Behind the mast of an outdoor robot, the plastic body cover is open at the top, 300 mm wide from 208 mm behind the robot's middle. This piece closes that opening as far as 318 mm back and carries three aerials with M12 shanks, level with the roof at 587 mm above the floor: 224, 279 and 246 mm back, and 90, 138 and 114 mm to the left. The cover's roof is 320 mm wide; from 200 mm back it falls by 105 mm over 192 mm, and its flanks lean 36°. The mast's well, with its floor at 531 mm, should stay open to the rear. A hull frame offers two M5 threads in its top at 529 mm, 289 mm back and 30 mm each side. From 335 mm back the hull's end frame, whose top takes two eye bolts, stands up through the opening and should stay free. Loads are only the aerials, wind and a resting hand; sixty a year.

I fold it from one 2 mm sheet of 5052. It needs no tool at this volume, bends without cracking at a 2 mm radius, and gives the aerials a metal ground under them.

The floor is a channel 116 mm wide that rests on the frame and continues the well to the rear. Two 5.5 mm holes take its screws. From the channel a wall rises 56 mm on each side to a level wing at roof height, out to 160 mm, so the aerials stand upright although the cover falls away below.

Each wing has two more flanges. The outer one follows the flank's slope and closes the wedge that opens over the falling tail. The rear one closes the end and stiffens the wing. The three aerial holes are 12.5 mm, and the hollow under the left wing leaves room for nuts and leads.

The part in CadQuery (millimetres):

```python
"""Rear deck. z = 0 is the top of its channel's floor."""

import math
import cadquery as cq

AXLE_X = 317
CLEAR = {3: 3.4, 4: 4.5, 5: 5.5, 6: 6.6, 8: 9}
FRAME_T = 20
FRAME_GAP = 36
FRAME_TOP = 529
ROOF_Z = 587
ROOF_Y = 160
ROOF_REAR = 200
WAIST_Z = 482
WAIST_Y = 237
TAIL_X = 392
DECK_END, DECK_NOTCH, PANEL_T = 318, 58, 2
ROD_AT = (224, -90)
STUB_AT = (279, -138)
PUCK_AT = (246, -114)
SIDES = (-1, 1)
DECK_FIX = [s * 30 for s in SIDES]

floor = FRAME_TOP + PANEL_T
top, start, end = ROOF_Z - floor, ROOF_REAR + 10, DECK_END - 5
under = top - PANEL_T
bend = 2 * PANEL_T  # outer radius of every bend
pivot = top - bend

# The flank falls away from the roof's edge
fall, spread = ROOF_Z - WAIST_Z, WAIST_Y - ROOF_Y
slope = math.atan2(fall, spread)
back = bend * math.tan(slope / 2)
edge = ROOF_Y - back
FLANK = cq.Plane(origin=(0, ROOF_Y, top), xDir=(1, 0, 0), normal=(0, fall, spread))


def hem(x):
    """How far down the flank the flange reaches at x."""
    drop = (x - ROOF_REAR) * fall / (TAIL_X - ROOF_REAR) - 2
    return drop / math.sin(slope)


# Channel with a shelf on each side
wall = DECK_NOTCH + PANEL_T
right = [(DECK_NOTCH, 0), (DECK_NOTCH, top), (edge, top), (edge, under), (wall, under), (wall, -PANEL_T)]
deck = (
    cq.Workplane("YZ", origin=(start, 0, 0))
    .polyline(right + [(-y, z) for y, z in right[::-1]])
    .close()
    .extrude(end - start)
)
deck = (
    deck.edges("|X")
    .filter(lambda e: abs(e.Center().y) < wall + 1 and -1 < e.Center().z < top - 1)
    .fillet(PANEL_T)
)
deck = (
    deck.edges("|X")
    .filter(lambda e: abs(e.Center().y) < wall + 1 and not -1 < e.Center().z < top - 1)
    .fillet(bend)
)

# Shelf's rear strip, up to the bend of the rear flange
rear = DECK_END - bend
inner = DECK_NOTCH + bend
strip = cq.Workplane(origin=(end, inner, under)).box(rear - end, edge - inner, PANEL_T, centered=False)

# Flange along the flank
flank_bend = (
    cq.Workplane("XZ", origin=(0, edge, 0))
    .polyline([(start + 14, under), (end, under), (end, top), (start + 14, top)])
    .close()
    .revolve(math.degrees(slope), (1, pivot), (0, pivot))
)
flank = (
    cq.Workplane(FLANK)
    .polyline([(start + 14, back), (end, back), (end, hem(end)), (start + 14, hem(start + 14))])
    .close()
    .extrude(-PANEL_T)
)

# Rear flange
near, far = DECK_NOTCH + 5, ROOF_Y - 5 + 41 * bend / top
rear_bend = (
    cq.Workplane("YZ", origin=(rear, 0, 0))
    .polyline([(near, under), (far, under), (far, top), (near, top)])
    .close()
    .revolve(90, (0, pivot), (1, pivot))
)
rear_flange = (
    cq.Workplane("YZ", origin=(DECK_END - PANEL_T, 0, 0))
    .polyline([(near, 0), (ROOF_Y + 36, 0), (far, pivot), (near, pivot)])
    .close()
    .extrude(PANEL_T)
)

for part in (strip, flank_bend, flank, rear_bend, rear_flange):
    deck = deck.union(part).union(part.mirror("XZ"))

# Holes for the frame's screws, and for the rod, stub and puck
deck = deck.cut(
    cq.Workplane()
    .pushPoints([(AXLE_X - (FRAME_GAP + FRAME_T) / 2, y) for y in DECK_FIX])
    .circle(CLEAR[5] / 2)
    .extrude(-PANEL_T)
)
deck = deck.cut(
    cq.Workplane(origin=(0, 0, top))
    .pushPoints([ROD_AT, STUB_AT, PUCK_AT])
    .circle(12.5 / 2)
    .extrude(-PANEL_T)
)

result = deck
```
